Flat braces, 2 mm thick, steady a drone's 20 mm rotor crossbar against fore-and-aft knocks, and this part joins them to it. Two braces arrive at each joint, one from ahead and one from behind, with M3 bolts through 8 mm eyes centred 18 mm either side of the tube's axis. Their top faces are level with that axis. Each pulls with up to 150 N, mostly along the tube. The part is bonded on; four per aircraft make 160 a year.

A ring with two ears does it. The ring is 24.8 mm across and 14 mm long, with a 20.4 mm bore that leaves room for epoxy. Its bond area is π x 20 x 14 = 880 mm², so a pull of 150 N means less than 0.2 MPa.

The ears' top faces lie 2 mm below the tube's axis. A brace on them therefore pulls within 1 mm of the axis in height, and hardly tips the ring up or down. Sideways it pulls 18 mm off the axis, so one brace alone turns the ring against the tube with 150 x 18 = 2700 N mm. Taken as shear along the bond, that is 2700 / (π x 10² x 14) = 0.6 MPa, or 0.8 MPa with the direct pull, still low for epoxy. If both braces pull, their turns cancel and the bond carries 300 / 880 = 0.34 MPa. A fore-and-aft knock, though, stretches one brace and squeezes the other, and then their turns add. Should the squeezed one push with as much as 150 N, that is 5400 N mm, or 1.2 MPa, while the direct forces cancel; epoxy carries this too. Each ear is 10 mm wide and 4 mm thick. The pull acts about 7 mm from its root: 150 x 7 / 67 mm³ is 16 MPa, well inside what PA12 takes.

Ears and ring are one piece from nylon powder. The ears are alike on both sides, so the same part fits at all four places.

CAD program (CadQuery, mm):

```python
"""Link collar."""

import cadquery as cq

PLATE = 2
BOND = 0.4
LEAD = 0.5  # lead-in at the mouth of a socket
M3_PRINT = 3.6
CROSSBAR = (20, 0.8)
COLLAR_BOLT = (18, 100)
LINK_LUG = 4
SOCKET_WALL = 2.2
SIDES = (1, -1)


def boss_d(tube):
    return tube[0] + BOND + 2 * SOCKET_WALL


def make_link_collar():
    end = cq.Workplane("XZ", origin=(0, 7, 0))
    barrel = end.circle(boss_d(CROSSBAR) / 2).extrude(14)
    lugs = (
        cq.Workplane("XY", origin=(0, 0, -PLATE))
        .slot2D(2 * COLLAR_BOLT[0] + 10, 10)
        .extrude(-LINK_LUG)
    )
    bolts = (
        cq.Workplane("XY")
        .pushPoints([(s * COLLAR_BOLT[0], 0) for s in SIDES])
        .circle(M3_PRINT / 2)
        .extrude(-PLATE - LINK_LUG)
    )
    socket = end.circle((CROSSBAR[0] + BOND) / 2).extrude(14)
    return (
        barrel.union(lugs)
        .cut(bolts)
        .cut(socket)
        .faces("<Y or >Y")
        .edges(cq.selectors.RadiusNthSelector(0))
        .chamfer(LEAD)
    )


result = make_link_collar()
```
